A push rod slides 10 mm through the front wall of a small air cylinder, up to 100 times a minute, and needs a bearing there. Taking the wall's rear face as datum, the wall has a 16 mm bore, 16 mm deep. The rod is hardened, ground to 11.92 mm, and has two flats that leave 8.6 mm of its width bearing. It presses sideways with up to 519 N.

Behind the wall, a return spring of 20.5 mm inside diameter stands on the datum face and must be kept central. An 18 mm rubber washer on the piston ends each stroke 3 mm behind that face, with up to 341 N. The air is lightly oiled. We need 1,200 a year.

The rod is hard and the air carries only a little oil, so the bearing is phosphor bronze. It is a small round piece, turned from bar, with seat and bore cut in one chucking so that they run true.

The outside is 16.04 mm, a press fit in the wall. Pressing closes the 12 mm bore by about 0.02 mm, which leaves some 0.06 mm of play on the rod. The sleeve is 15 mm long, 1 mm short of the bore's floor, so the flange always seats first. With the flange and less the chamfers, 17 mm bears on the rod: 519 N / (17 x 8.6 mm) = 3.5 MPa on average.

The flange does three jobs. It sets the depth, its 19.5 mm rim centres the spring with 0.5 mm all round, and its 3 mm thickness puts the stop face where the rubber washer needs it.

The part in OpenSCAD (millimetres):

```openscad
// Rod bush. Flanged bronze bush; the flange seats on z = 0.

$fn = 96;

LEAD_IN = 0.5;
BUSH_D = 16;
BUSH_L = 15;
BUSH_PRESS = 0.04;
BUSH_FLANGE_D = 19.5;
BUSH_FLANGE_L = 3;  // the flange centres the spring and stops the piston
ROD_D = 12;

module bush() {
    bush_r = (BUSH_D + BUSH_PRESS) / 2;
    flange_r = BUSH_FLANGE_D / 2;
    rod_r = ROD_D / 2;

    rotate_extrude()
        polygon([
            [rod_r + LEAD_IN, -BUSH_FLANGE_L],
            [flange_r - LEAD_IN, -BUSH_FLANGE_L],
            [flange_r, -BUSH_FLANGE_L + LEAD_IN],
            [flange_r, 0],
            [bush_r, 0],
            [bush_r, BUSH_L - LEAD_IN],
            [bush_r - LEAD_IN, BUSH_L],
            [rod_r + LEAD_IN, BUSH_L],
            [rod_r, BUSH_L - LEAD_IN],
            [rod_r, -BUSH_FLANGE_L + LEAD_IN]
        ]);
}

bush();
```
